In a slip clutch, springs squeeze a bronze worm wheel between two friction washers with 6600 N. You are designing the fixed disc behind the first washer, which passes that force to the axle and must not turn.

- Axle: a shoulder 19 mm across, then a 15.96 mm seat with two flats 11.86 mm apart.
- Washer: sintered bronze, 44 mm outside, 16.2 mm bore, 1 mm thick. Its back lies 7 mm from the shoulder.
- Beside the washer, a worm's crest passes 26 mm from the axis.

Friction is 0.11 in grease. The other side of the clutch holds 10.2 N m, and both together must hold more than 18.7 N m and slip near 23 N m, so I want about 12 N m from your face. Make it repeatable from unit to unit: 150 a year.

The torque depends on the radius at which the force bears. The axle's shoulder pushes at about 9 mm radius. A flat disc would press the washer there and give as little as 6600 × 0.11 × 9 mm = 6.5 N m, so the clutch would slip too early. The face is therefore relieved by 0.5 mm inside 34 mm diameter. Now the force bears at 17 mm or further out: 6600 × 0.11 × 17 mm = 12.3 N m.

That makes the disc bend between shoulder and rim. With the full 7 mm used, 6.5 mm in the relief, the stress at the hole is about 150 MPa, fine for C45. A 3 mm disc would see about 1000 MPa.

It is 44 mm across, like the washer, and clears the worm by 4 mm. The 12 x 16.1 mm hole fits the axle's flats and is broached. The rest is turned and faced on both sides, then blackened, as it runs in grease.

The part in FreeCAD (millimetres):

```python
"""Clutch flange. Stands on the trunnion's shoulder; its face is relieved, so that the clutch's whole force bears on the washer's rim"""

import FreeCAD as App
import Part
from FreeCAD import Vector

WHEEL_BORE = 16
CLUTCH_D = 44
CLUTCH_FLATS = 12


def slab(width, length, radius, centre, z0, z1):
    """A rounded rectangle from z0 to z1."""
    x, y = centre
    box = Part.makeBox(width, length, z1 - z0, Vector(x - width / 2, y - length / 2, z0))
    upright = [e for e in box.Edges if e.BoundBox.ZLength > (z1 - z0) / 2]
    return box.makeFillet(radius, upright) if radius else box


CLUTCH = {"flange": 7, "washer": 1, "plate": 3, "spring": 1.25, "tab washer": 1, "nut": 4}
CLUTCH_RELIEF = (34, 0.5)  # diameter and depth
CLUTCH_KEYWAY = (CLUTCH_FLATS, WHEEL_BORE + 0.1, 1)

t, r, (d, deep) = CLUTCH["flange"], CLUTCH_D / 2, CLUTCH_RELIEF
flange = Part.makeCylinder(r, t)
flange = flange.cut(Part.makeCone(d / 2 - deep, d / 2, deep, Vector(0, 0, t - deep)))
flange = flange.cut(slab(*CLUTCH_KEYWAY, (0, 0), 0, t))

result = flange
Part.show(result)
```
